- Moving part of a turbomolecular pump: at least 120 l/s of nitrogen, compressed 10⁷ times with the help of ten fixed discs.
- Turns at 50,000 rpm, clockwise from above, at up to 120 °C.
- Heights start at the bearing ring it stands on.
- Steel shaft: 11.030 to 11.035 mm up to 20 mm, then 10.9 mm. An 18 mm nut seats at 47 mm.
- Disc halves slide in sideways and leave a 59.6 mm eye. Undersides: 79, 70, 62, then 55.3 to 15.1 mm in 6.7 mm steps. Heights: 3.7, 3.7, 2.9, then 1.9 mm. Their vanes rise anticlockwise.
- Surrounding bore: 101.4 mm, narrowing to 99 mm above 88 mm.
- Below 9.9 mm the bearing parts leave a 16.5 mm bore.
- A puller jacks it off with about 10 kN at bearing changes.
- 1,000 a year. The maker's thinnest cutter for deep channels is 2 mm.

The 101.4 mm bore allows blades 100 mm across with a 0.7 mm tip gap. Their tip speed is π × 0.1 × 833 = 262 m/s.

Eleven rows leave 1 to 1.3 mm to the discs. Two rows of 54 blades at 42° catch gas, one of 40 at 30° follows, and eight of 28 at 18° compress it. Upper edges lead, which drives gas down. At the first row's 68 mm root the channels are 2.15 mm wide; 60 blades would leave 1.9 mm, too narrow for the cutter.

It is turned, then milled on five axes from one piece of aluminium 2618, which keeps its strength when warm. Blade roots see ρω²(r₂² − r₁²)/2 = 51 MPa, against a yield of about 370.

The 11 mm bore, held to H5 (at most 11.008 mm), is shrunk on with at least 0.022 mm of interference, of which heat takes 0.013 mm. The hub ends in a 16 mm nose, slender enough to stay tight at speed. An M24 × 1 thread round the nut takes the puller.

The part in CadQuery (millimetres):

```python
"""Rotor. z = 0 is its top, 87 mm above the bearing ring it stands on.

TOP, Z_ROTOR and Z_UPPER_BEARING are heights above the pump's floor.
"""

from math import radians, sin
import cadquery as cq


class Stage:
    def __init__(self, blades, angle, height, root, pitch):
        self.blades = blades
        self.angle = angle
        self.height = height
        self.root = root
        self.pitch = pitch


TOP = 206
ROTOR_DEPTH = 22
Z_ROTOR = TOP - ROTOR_DEPTH
EDGE = 0.5
UPPER = Stage(blades=54, angle=42, height=3, root=34, pitch=9)
MIDDLE = Stage(blades=40, angle=30, height=3, root=34, pitch=8)
LOWER = Stage(blades=28, angle=18, height=2.8, root=38, pitch=6.7)
STAGES = 2 * [UPPER] + [MIDDLE] + 7 * [LOWER]
ROWS = STAGES + [LOWER]
ROW_TOPS = [-sum(stage.pitch for stage in STAGES[:i]) for i in range(len(ROWS))]
ROTOR_D, DRUM_D, BLADE_T, HUB_BORE, HUB_DEPTH = 100, 58, 0.5, 30, 40
PULLER_THREAD = 24
PULLER_TOP = 10 - HUB_DEPTH
RELIEF_Z, RELIEF_W, RELIEF_D = 1 - HUB_DEPTH, 2, PULLER_THREAD + 0.3  # z is its middle
BEARING_W = 6
Z_UPPER_BEARING = 91
SEAT_D = 11
HUB_NOSE_D = 16
NOSE_EDGE = 0.3
ROTOR_BOTTOM, HUB_NOSE = ROW_TOPS[-1] - LOWER.height, Z_UPPER_BEARING + BEARING_W - Z_ROTOR


def blade_row(stage):
    """One disc with its blades, z = 0 on top. Their upper edges lead when it turns clockwise."""
    # milled flat plates, not slit and twisted
    blade = (
        cq.Workplane("YZ", origin=(stage.root - 1, 0, 0))
        .transformed(rotate=(0, 0, -stage.angle), offset=(0, -stage.height / 2, 0))
        .rect(stage.height / sin(radians(stage.angle)), BLADE_T)
        .extrude(ROTOR_D / 2)
    )
    # leaves a land of half the thickness on both edges
    blade = blade.intersect(cq.Workplane("XY").circle(ROTOR_D / 2).extrude(-stage.height))
    blades = (
        cq.Workplane("XY")
        .polarArray(0, 0, 360, stage.blades)
        .eachpoint(lambda loc: blade.val().moved(loc))
    )
    disc = cq.Workplane("XY").circle(stage.root).circle(DRUM_D / 2).extrude(-stage.height)
    return disc.union(blades)


rows = {stage: blade_row(stage) for stage in set(ROWS)}

drum = (
    cq.Workplane("XZ")
    .polyline([
        # outside
        (HUB_NOSE_D / 2 - NOSE_EDGE, HUB_NOSE),
        (HUB_NOSE_D / 2, HUB_NOSE + NOSE_EDGE),
        (HUB_NOSE_D / 2, ROTOR_BOTTOM),
        (DRUM_D / 2, ROTOR_BOTTOM),
        (DRUM_D / 2, 0),
        # inside
        (HUB_BORE / 2 + EDGE, 0),
        (HUB_BORE / 2, -EDGE),
        (HUB_BORE / 2, PULLER_TOP),
        (PULLER_THREAD / 2, PULLER_TOP),
        (PULLER_THREAD / 2, -HUB_DEPTH),
        (SEAT_D / 2, -HUB_DEPTH),
        (SEAT_D / 2, HUB_NOSE + EDGE),
        (SEAT_D / 2 + EDGE, HUB_NOSE),
    ])
    .close()
    .revolve(360, (0, 0, 0), (0, 1, 0))
)
relief = (
    cq.Workplane("XY", origin=(0, 0, RELIEF_Z - RELIEF_W / 2))
    .circle(RELIEF_D / 2)
    .extrude(RELIEF_W)
)
blading = cq.Workplane("XY").newObject(
    [rows[stage].val().moved(cq.Location(cq.Vector(0, 0, top))) for stage, top in zip(ROWS, ROW_TOPS)]
)

result = drum.cut(relief).union(blading)
```
